A coil spring presses the robot's drive unit down along a fixed post, and something has to hold the spring's upper end. The same piece should end the unit's upward travel.

Datum: the top of the sliding bush, with the robot at rest.

- Post: 11.8 mm in diameter.
- Spring: 20 mm outside, 1.8 mm wire, 106 mm free length, standing on the datum and 72 mm long when fitted.
- A clip, 18.5 mm across, snaps into the post with its underside 75 mm above the datum, and takes the upward force.
- The bush may rise by 8 mm, then must meet a stop.

The spring pushes with 43 N at rest. If the whole loaded robot rides on its two driven wheels, each of the four posts sees about 140 N. Damp floors, no grease. 800 a year.

One turned piece can do both jobs: a flange for the spring, and a long sleeve inside the coil for the stop. The flange is 3 mm thick, which fills the space between spring and clip, and 24 mm across, so the 20 mm spring sits fully on it.

The sleeve hangs down 64 mm and so ends 8 mm above the bush. Its outside is 15 mm. The coil's inside is 16.4 mm, so the sleeve also keeps this long, soft spring from bowing sideways. The bore is 12.2 mm, an easy fit on the post.

Acetal slides dry, ignores water and won't scratch the post. The smallest area is at the sleeve's chamfered tip, about 37 mm². There 140 N makes 3.8 MPa, which is little for acetal.

CAD program (FreeCAD, mm):

```python
"""Spring retainer. z points up from the flange's underside, which lies 72 mm above the datum, the top of the bush at rest."""

import FreeCAD as App
import Part
from FreeCAD import Vector

LEAD_IN = 0.5
POST_D = 12
BUMP = 8
SPRING_FITTED = 72
RETAINER_D = 24
RETAINER_SLEEVE = 15
RETAINER_T = 3

RETAINER_BORE, RETAINER_L = POST_D + 0.2, SPRING_FITTED - BUMP
RETAINER = [
    (RETAINER_BORE, -RETAINER_L),
    (RETAINER_SLEEVE - 2 * LEAD_IN, -RETAINER_L),
    (RETAINER_SLEEVE, -RETAINER_L + LEAD_IN),
    (RETAINER_SLEEVE, 0),
    (RETAINER_D, 0),
    (RETAINER_D, RETAINER_T),
    (RETAINER_BORE, RETAINER_T),
]

points = [Vector(d / 2, 0, z) for d, z in RETAINER]
profile = Part.Face(Part.makePolygon(points + points[:1]))

result = profile.revolve(Vector(0, 0, 0), Vector(0, 0, 1), 360)
Part.show(result)
```
